After a stator is wound, each of its eight slot mouths must be closed so that no wire can reach the 50 mm rotor; the yearly need is 24,000. The poles stand 45° apart. From the motor's axis, the shoes' backs lie at 27 mm and end 6.9 mm from the pole's centre line, and their last 0.8 mm is rebated 0.5 mm deep. A 0.5 mm slot liner lies on each shoe's back and covers the rebate, and the coils begin at 27.5 mm. The closure goes in endwise. The stack is 85 mm long with a 1.5 mm plate on each end, and there is 9 mm of free length beyond the stack at both ends. The winding may reach 120 °C.

The rebates offer a track, so the closure is a profile that slides in from the end and needs no fastener until the winding is varnished. Extruded PET, sawn to length, insulates and stands the temperature.

The section is a shallow V of two flats at 45°, following the two shoes. Its middle is 1 mm thick, from 26.5 to 27.5 mm, and fills the mouth up to the coils. Each edge thins to 0.5 mm and runs in the rebate under the liner's lip. The shoe stops it moving towards the rotor, and the lip stops it moving outwards. Sideways play is 0.05 mm at each edge.

At 95 mm it stands 5 mm past the stack at both ends, or 3.5 mm past the end plates. It therefore still covers the wires where they begin to bend. Its inner faces stay at least 1.5 mm clear of the rotor.

CAD program (CadQuery, mm):

```python
"""Slot wedge. Polyester profile that slides in after winding, and shuts the slot's mouth under both coils; z = 0 at its rear end."""

import math
import cadquery as cq

SHEETS = 170
SHEET_T = 0.5
STACK_L = SHEETS * SHEET_T
POLES = 8
POLE_PITCH = 360 / POLES
SHOE_W = 13.8
SHOE_BACK = 27
LINER_T = 0.5
WEDGE_T, WEDGE_LEDGE, WEDGE_PLAY, WEDGE_OVER = 0.5, 0.8, 0.05, 5       # its edges run in rebates of the shoes, under the liner's lips


def lean(height, degrees):
    return height * math.tan(math.radians(degrees))


def polar(r, degrees):
    return (r * math.cos(math.radians(degrees)), r * math.sin(math.radians(degrees)))


def across_slot(corners):
    """The same corners on the next pole, in the opposite order."""
    return [polar(math.hypot(x, y), POLE_PITCH - math.degrees(math.atan2(y, x))) for x, y in corners[::-1]]


WEDGE_SEAT, WEDGE_EDGE = SHOE_BACK - WEDGE_T, SHOE_W / 2 - WEDGE_LEDGE
WEDGE_L = STACK_L + 2 * WEDGE_OVER


def wedge_section():
    under, edge, lip = SHOE_BACK + LINER_T, WEDGE_EDGE + WEDGE_PLAY, SHOE_W / 2 + WEDGE_PLAY
    half = [(WEDGE_SEAT, edge), (SHOE_BACK, edge), (SHOE_BACK, lip), (under, lip)]
    return [*half, (under, lean(under, POLE_PITCH / 2)), *across_slot(half), (WEDGE_SEAT, lean(WEDGE_SEAT, POLE_PITCH / 2))]


wedge = cq.Workplane("XY").polyline(wedge_section()).close().extrude(WEDGE_L)

result = wedge
```
